The front end of a chiller's welded water tank carries the filler, the drain and the level gauge, and helps to hold the tank on its stand.

Datum: the stand's top, the tank's centre line, and the inner face of this end.
- The tank is 200 mm wide. Its floor's underside is 10 mm above the stand, over insulation. A flat rim is welded on at a height of 243 mm.
- The stand has M6 threads 85 mm either side of the centre, 13 mm out from the inner face.
- The cabinet's wall is 28.5 mm out.
- Filler pipe: 39 mm spigot, on the centre, 187 up.
- Drain port: 21 mm spigot, 50 to the left seen from outside, 28 up. The valve in it has an 8 mm bore on the same axis.
- Gauge: two M10 bolts, 55 to the right, 122 and 198 up.
- Distilled water stands at most 232 mm over the stand; full, the tank weighs about 20 kg.
- 400 a year.

Distilled water attacks plain steel, and the tank is welded, so this end is 1.5 mm stainless 304, passivated after welding. The water's pressure is tiny, about 2 kPa at the floor, and that thickness is chosen for a sound weld.

The plate is 200 mm wide and runs past the tank's floor down to the stand. There one fold turns its foot outward by 20.5 mm. So the plate itself is the tank's leg, and no bracket has to be welded on. The foot ends 22 mm from the inner face and clears the cabinet's wall. Its two 6.6 mm holes meet the stand's threads, where a short hex key can reach them from outside the tank.

All openings are laser-cut in the flat: 39.2 mm for the filler, 21.2 for the drain and 10.2 for the gauge's bolts. The 0.2 mm of play lets each spigot find its own seat before it is welded. The drain's hole ends about 6 mm above the tank's floor inside, but the bore of its valve ends 12.5 mm above it, so that depth of water stays behind.

The part in CadQuery (millimetres):

```python
"""Tank front.

Seen from outside, x runs to the right from the tank's centre line, y up and z outward.
The stand's top is at y = 235; the outer face is on z = 0 and the inner face on z = -1.5.
"""

import cadquery as cq

WALL = 1.5
CLEAR = {2.5: 2.9, 3: 3.4, 4: 4.5, 5: 5.5, 6: 6.6}
TANK_X = (80, 400)
TANK_Y = -65
TANK_W = 200
TANK_Z = (245, 480)
FOAM = 10
STAND_Z = TANK_Z[0] - FOAM
TANK_FOOT = 22
RIM_T = 2
TANK_SCREWS = [(x, TANK_Y + y) for x in (TANK_X[0] - 13, TANK_X[1] + 13) for y in (-85, 85)]
FILLER_AT, GAUGE_AT, GAUGE_PITCH, DRAIN_AT = (-65, 422), (-10, 395), 76, (-115, 263)
NECK_PILOT = 39
BOSS_PILOT = 21


def pierce(d, at, on=cq.Workplane("XY")):
    """Round holes through the sheet that lies at a plane."""
    return on.pushPoints(at).circle(d / 2).extrude(3, both=True)


def tank_end():
    """End plate with its foot turned outward."""
    foot = STAND_Z + WALL
    top = TANK_Z[1] - RIM_T
    sheet = (
        cq.Workplane("YZ")
        .polyline([
            (foot, TANK_FOOT - WALL),
            (foot, 0),
            (top, 0),
            (top, -WALL),
            (STAND_Z, -WALL),
            (STAND_Z, TANK_FOOT - WALL),
        ])
        .close()
        .extrude(TANK_W / 2, both=True)
        .edges(cq.selectors.NearestToPointSelector((0, foot, 0)))
        .fillet(WALL)
        .edges(cq.selectors.NearestToPointSelector((0, STAND_Z, -WALL)))
        .fillet(2 * WALL)
    )
    screws = [(y - TANK_Y, x - TANK_X[1] - WALL) for x, y in TANK_SCREWS[2:]]
    return sheet.cut(pierce(CLEAR[6], screws, cq.Workplane("XZ", origin=(0, STAND_Z, 0))))


result = (
    tank_end()
    .cut(pierce(NECK_PILOT + 0.2, [(FILLER_AT[0] - TANK_Y, FILLER_AT[1])]))
    .cut(pierce(BOSS_PILOT + 0.2, [(DRAIN_AT[0] - TANK_Y, DRAIN_AT[1])]))
    .cut(pierce(10.2, [(GAUGE_AT[0] - TANK_Y, GAUGE_AT[1] + side * GAUGE_PITCH / 2) for side in (-1, 1)]))
)
```
